Where a spray boom's sloping top tube meets its upright end post, the corner needs stiffening. The folding wing hangs just outside it, and the frame has no diagonal there.

Both members are square steel tube, 40 x 40 with wall 3, welded to each other. Take the inside corner as origin, with the post running straight down. The top tube leads away from it and rises at 10°, so the corner opens to 100°. Another stiffener on the same post, in the same plane, begins 77 below the origin.

When the boom bounces at three times the wing's weight, the corner sees about 150 N m, in both directions. Keep weight down, since all of it hangs on the lift. The boom has one such corner at each side, giving 40 a year. It is coated after welding.

The moment tries to open and close the corner, so the cure is a small web that moves the load away from the tubes' own weld.

A flat triangular plate in the middle plane does that with the least weight. It reaches 45 along the top tube and 60 down the post, which leaves 17 to the next stiffener. One edge follows the tube's 10° rise, so both edges lie close for welding.

I cut it by laser from 4 mm S235. That is already thicker than the 3 mm tube walls, so a heavier plate would only load them harder.

The inner corner is cut off by 8, which lets the plate pass over the weld between post and tube. Both tips end in a blunt 6 mm edge, since a sharp point would burn away in welding. The outline is flat, so it serves left and right.

CAD program (CadQuery, mm):

```python
"""Rafter gusset."""

import math
import cadquery as cq


def tan(degrees):
    return math.tan(math.radians(degrees))


RAFTER_SLOPE = 10
GUSSET_T = 4
SMALL_GUSSET = (45, 60)


def gusset(size, slope=0):
    """From the inside corner, x runs square to the post and y down it; the top tube rises toward -y by slope."""
    return (
        cq.Workplane("XY")
        .polyline([
            (0, 8),
            (8, -8 * tan(slope)),
            (size[0], -size[0] * tan(slope)),
            (size[0], 6 - size[0] * tan(slope)),
            (6, size[1]),
            (0, size[1]),
        ])
        .close()
        .extrude(GUSSET_T)
    )


result = gusset(SMALL_GUSSET, RAFTER_SLOPE)
```
